Two toothed belts inside the robot's wrist need tensioning, and each gets one of these posts: 800 a year. The post carries a 6000 ball bearing (10 × 26 × 8 mm) that runs on the belt's back.

Heights count from the machined cheek that the post stands on. The bearing has to sit from 8 to 16 mm. The cheek has one M4 thread for the post, and a cover closes the space 19.5 mm up. On the side away from the belt, the bearing's rim runs in a pocket of the cover, centred on the bearing's middle place: 17.5 mm high, 31 mm across at the cheek and, with its draft, 29.3 mm across at the bearing's top. To take up 0.8 mm of belt length either way, the bearing's axis must be able to move 1.5 mm towards the belt or away from it.

The belt presses on the bearing with up to 60 N. The fitter sets the tension from the open side, with one hand on a screwdriver, and it must then stay put. The room is dry and sealed.

One screw has to hold, clamp and adjust, so the post is an eccentric. Its 4.5 mm hole lies 1.5 mm off centre, and turning the post about the screw moves the bearing by that much either way. A slotted bracket would need more room and a second screw.

The last of the way out from the belt needs a wider pocket in the cover. There the bearing has also moved 1.5 mm sideways, so its rim reaches 15.1 mm from the pocket's middle. A pocket 31 mm across at the cheek has only 14.7 mm at that height, and the bearing hits it by nearly 0.5 mm. The cover's designer is therefore asked for 34 mm at the cheek, which leaves 1.0 mm of air. With 33 mm it would be 0.5 mm, and the post and the cover can each shift by 0.25 mm on their screws, which would use that up. The post is the same for either pocket.

A 14 mm foot, 8 mm high, lifts the bearing to its place. The journal above is 10.01 mm, a light press in the inner ring, and 7.8 mm long. It ends 0.2 mm below the ring's top, so a flanged screw head, off centre like its hole, bears on one side of the ring and clamps ring and post together.

A 3 mm hole in the foot takes a tommy bar. It's on the side away from the screw, where the metal is thick. Beside the screw the journal's wall is 1.25 mm at its thinnest, enough in C45 for 60 N. The post is turned and drilled in a jig, and its journal is ground.

The part in FreeCAD (millimetres):

```python
"""Idler post. z counts from the wrist's middle plane, so the cheek that the post stands on is at z = 46."""

import FreeCAD as App
import Part
from FreeCAD import Vector

REAR = Vector(-1, 0, 0)
UP = Vector(0, 0, 1)
CLEARANCE = {3: 3.4, 4: 4.5, 5: 5.5, 6: 6.6, 8: 9, 10: 11, 12: 13.5, 16: 17.5}

B6000 = (10, 26, 8)
RING_GRIP = 0.01
FORK_FACE = 46
PULLEY_BELT = (54, 63, 1.7)  # HTD 5M, belt 375 x 9
IDLER_FOOT = 14
IDLER_THROW = 1.5  # turning its post sets the belt's length by 0.8 each way
IDLER_TOMMY = (3, 4)
IDLER_TOP = PULLEY_BELT[0] + B6000[2]


def idler_post_blank():
    edge = 0.3
    foot = IDLER_FOOT / 2
    journal = (B6000[0] + RING_GRIP) / 2
    shoulder = PULLEY_BELT[0]
    top = IDLER_TOP - 0.2
    half = [
        Vector(0, 0, FORK_FACE),
        Vector(foot - edge, 0, FORK_FACE),
        Vector(foot, 0, FORK_FACE + edge),
        Vector(foot, 0, shoulder - edge),
        Vector(foot - edge, 0, shoulder),
        Vector(journal, 0, shoulder),
        Vector(journal, 0, top - edge),
        Vector(journal - edge, 0, top),
        Vector(0, 0, top),
    ]
    section = Part.Face(Part.makePolygon(half + half[:1]))
    return section.revolve(Vector(0, 0, 0), UP, 360)


bolt_hole = Part.makeCylinder(
    CLEARANCE[4] / 2, IDLER_TOP - FORK_FACE + 2, Vector(IDLER_THROW, 0, FORK_FACE - 1), UP)

tommy_d, tommy_depth = IDLER_TOMMY
tommy_hole = Part.makeCylinder(
    tommy_d / 2, tommy_depth + 1,
    Vector(-IDLER_FOOT / 2 + tommy_depth, 0, (FORK_FACE + PULLEY_BELT[0]) / 2), REAR)

post = idler_post_blank().cut(bolt_hole).cut(tommy_hole)

result = post
Part.show(result)
```
